Design the piston of a short double-acting cylinder in a robot gripper. Height is everything here, so its neighbours reach into its space. Heights are from the housing's base, piston down.

- Bore 43 mm; sealed by an O-ring 39 × 2, which must stay between heights 9.5 and 12.5.
- Rod: 11.94 mm, end face at 6.6, tapped M5. It guides the piston. The joint is sealed by an O-ring 6 × 1 and held by a countersunk M5 bolt from below.
- Cover below: top at 7, with a dish 26.5 across and floor at 2.2, where the piston stops.
- Rod guide above: a boss 19 across, ending at 17.6. The piston must stop on it after 8.2 mm. Round it the bore ends at 21.6, and a recess 42 across goes on to 23.4.
- A ring magnet 41 × 35 × 2 rides on top.
- Air up to 0.8 MPa on either side; 1,000 a year.

Every surface is round, so the piston is turned from 6061-T6 in two chuckings and anodised. Aluminium keeps the mass that hits the stops low.

It is dished both ways. A boss 24 mm across fills the cover's dish down to height 2.2 and holds the bolt's countersunk head. From above, a 20 mm dish goes down to 9.4, so its floor meets the rod guide after 8.2 mm.

The rim is 42.7 mm, 0.15 mm clear a side: the rod guides, and only the seal touches the bore. The seal's groove has a 39.5 mm floor, which leaves 1.75 mm for the 2 mm cord, a squeeze of about 12% for low drag.

The rod sits 2.8 mm deep in a 12 mm socket, with the small O-ring in a recess under its end. Closing air at 0.8 MPa loads the bolt with 1,071 N, about 75 MPa in an M5. The magnet is bonded round a 34.9 mm spigot on the rim.

The model, in CadQuery:

```python
"""Piston."""

import cadquery as cq
from math import cos, radians, tan

EDGE = 0.3
STROKE = 6
WEDGE_ANGLE = 36.5
HOOK_GAP = 0.025
ROD_D = 12
ROD_END_Z = 6.6
GUIDE_Z = 17.6
BOLT_Z = 2.4
BOLT_HOLE_D = 5.5
BOLT_HEAD_D = 11.2
PISTON_D, PISTON_Z, PISTON_RIM_H, PISTON_DISH_D = 42.7, 8.2, 4.7, 20
PISTON_BOSS_D, PISTON_BOSS_ROOT_D = 24, 26
MAGNET_BORE = 35
MAGNET_H = 2
GLUE_GAP = 0.1
PISTON_GROOVE = (39.5, 9.7, 2.4)
JOINT_SEAT_D = 8.2
JOINT_SEAT_L = 0.8
COVER_FLOOR_Z = 2.2
SLOPE = tan(radians(WEDGE_ANGLE))
BACKLASH = 2 * HOOK_GAP / cos(radians(WEDGE_ANGLE))
PISTON_STROKE = (STROKE + BACKLASH) / SLOPE
MAGNET_Z = PISTON_Z + PISTON_RIM_H
PISTON_STOP_Z = GUIDE_Z - PISTON_STROKE
BOLT_SINK_D = BOLT_HEAD_D + 2 * (BOLT_Z - COVER_FLOOR_Z)


def groove(face_d, floor_d, z, width):
    """The corners of a seal's groove, upward."""
    return [(face_d / 2, z), (floor_d / 2, z), (floor_d / 2, z + width), (face_d / 2, z + width)]


rim, seat, top = PISTON_D, (MAGNET_BORE - GLUE_GAP) / 2, MAGNET_Z + MAGNET_H
stop_z, joint_z, sink_z = PISTON_STOP_Z, ROD_END_Z - JOINT_SEAT_L, COVER_FLOOR_Z + (BOLT_SINK_D - BOLT_HOLE_D) / 2
piston = (
    cq.Workplane("XZ")
    .polyline([
        (BOLT_SINK_D / 2, COVER_FLOOR_Z), (PISTON_BOSS_D / 2, COVER_FLOOR_Z), (PISTON_BOSS_ROOT_D / 2, PISTON_Z),
        (rim / 2 - EDGE, PISTON_Z), (rim / 2, PISTON_Z + EDGE), *groove(rim, *PISTON_GROOVE),
        (rim / 2, MAGNET_Z - EDGE), (rim / 2 - EDGE, MAGNET_Z), (seat, MAGNET_Z), (seat, top - EDGE), (seat - EDGE, top),
        (PISTON_DISH_D / 2, top), (PISTON_DISH_D / 2, stop_z), (ROD_D / 2 + EDGE, stop_z), (ROD_D / 2, stop_z - EDGE),
        (ROD_D / 2, ROD_END_Z), (JOINT_SEAT_D / 2, ROD_END_Z), (JOINT_SEAT_D / 2, joint_z),
        (BOLT_HOLE_D / 2, joint_z), (BOLT_HOLE_D / 2, sink_z),
    ])
    .close()
    .revolve(360, (0, 0, 0), (0, 1, 0))
)

result = piston
```
